Please design the spring that keeps a clock's winding pawl in its ratchet. If it fails, the mainspring unwinds through the owner's fingers.

Datum: the pawl's pivot, x toward the ratchet, y away from it, seen from the clock's front.
- The pawl lies 0.1 to 1.3 mm off the movement's back plate. Its back edge runs along y = 3 from x = 0 to 8, and its round hub reaches y = 3.6.
- Each ratchet tooth lifts the pawl by 6°.
- The plate offers two tapped M2 holes at (−18, 5) and (−24, 5), and ends at x = −27.3.
- Press with at least 1 N at rest, and at most 5 N when lifted, so that winding stays light.

It works some 80 times at each weekly winding, indoors and lightly oiled. Quantity: 10,000 a year.

Everything lies in one plane, so the spring can be a flat blank that bends edgewise, with no forming. It is cut from tempered spring strip 0.8 mm thick, which overlaps the pawl's thickness by 0.7 mm when it lies on the plate.

A 6 mm wide pad takes both screws, which also stop it from turning once they are tight. From its far end a leaf 1 mm wide runs back past the pad, 0.8 mm clear of it and 3.3 mm clear of the pawl's hub, to a nose 5.7 mm beyond the pivot. The free length is 29.7 mm.

Stiffness is 3 × 205,000 × 0.067/29.7³ = 1.57 N/mm. The nose is blanked 1.6 mm past the pawl's edge, which gives 2.5 N at rest. A 6° lift adds 0.6 mm, making 3.5 N.

At 4.9 N, the most that play round the screws can make of it, the leaf's root sees 4.9 × 29.7/0.133 = 1,090 MPa. The root is rounded, and strip tempered to a strength of at least 1,500 MPa stands that; soft strip would take a set. Tumbling rounds the blanked edges.

The long leaf, the preload and the close holes are there because the screws are only 6 mm apart. With 2.2 mm holes, the nose could settle 0.1 + 23.7 × 0.2/6 = 0.9 mm either way. A leaf from the pad's near end, with 4.6 N/mm and 0.3 mm of preload, might then miss the pawl by 0.6 mm at rest, or press with 8 N when lifted.

The holes are 2.1 mm, which leaves 0.05 mm all round each M2 screw, so the nose can stray 0.05 + 23.7 × 0.1/6 = 0.45 mm. It presses with at least 1.57 × (1.6 − 0.45) = 1.8 N at rest, and at most 1.57 × (1.6 + 0.6 + 0.45) = 4.2 N when lifted. With the thinnest M2 thread, 1.89 mm, it can stray 0.93 mm, and the force still stays between 1.05 and 4.9 N.

So the nose needs no setting. Before the ratchet goes on, swing the pawl clear of the nose and tighten the screws; then lift the pawl to let the ratchet in.

The model, in FreeCAD:

```python
"""Click spring. Its nose stands 1.6 into the click, which is the pawl: the preload.

The origin is the middle of the clock, at the level it stands on; the pawl's pivot is at CLICK.
z runs forward, so the face at z = LEAF_T lies on the back plate.
"""

import FreeCAD as App
import Part
from FreeCAD import Vector
from math import cos, radians, sin

M2_HOLE = 2.1  # close, since play round the screws moves the nose
CENTRE = Vector(0, 108.8, 0)
BARREL_GEAR, LARGE_PINION = (0.5, 78, -0.4), (0.5, 10, 0.4)
INTERMEDIATE_GEAR = (0.5, 60, -0.3)
CENTRE_PINION = (0.5, 12, 0.3)


def polar(radius, angle):
    return Vector(radius * cos(radians(angle)), radius * sin(radians(angle)), 0)


def spacing(wheel, pinion):
    return wheel[0] * (wheel[1] + pinion[1]) / 2


INTERMEDIATE = CENTRE + polar(spacing(INTERMEDIATE_GEAR, CENTRE_PINION), -50)
BARREL = INTERMEDIATE + polar(spacing(BARREL_GEAR, LARGE_PINION), -112)
CLICK = BARREL + Vector(-11, 8.6, 0)
LEAF_T = 0.8
LEAF_SCREWS = [BARREL + Vector(x, 13.6, 0) for x in (-29, -35)]

# It starts at the pad's far end, to be long and soft; the arc rounds its root
points = [CLICK + Vector(x, y, 0) for x, y in [
    (-24, 9.5), (4.4, 6.5), (5.4, 1.4), (6, 1.4), (6.8, 6.5), (6.4, 7.3),
    (-24, 10.5), (-26.8, 10.5), (-26.8, 5), (-24, 5), (-24, 7.8)]]
root = Part.Arc(points[-1], CLICK + Vector(-24.85, 8.65, 0), points[0])
outline = Part.Wire(Part.makePolygon(points).Edges + [root.toShape()])
leaf = Part.Face(outline).extrude(Vector(0, 0, LEAF_T))

right, left = LEAF_SCREWS
across, along = Vector(0, 3, 0), Vector(3, 0, 0)
outline = Part.Wire([
    Part.LineSegment(left - across, right - across).toShape(),
    Part.Arc(right - across, right + along, right + across).toShape(),
    Part.LineSegment(right + across, left + across).toShape(),
    Part.Arc(left + across, left - along, left - across).toShape(),
])
pad = Part.Face(outline).extrude(Vector(0, 0, LEAF_T))

result = pad.fuse(leaf)
for screw in LEAF_SCREWS:
    result = result.cut(Part.makeCylinder(M2_HOLE / 2, LEAF_T, screw))
result = result.removeSplitter()
Part.show(result)
```
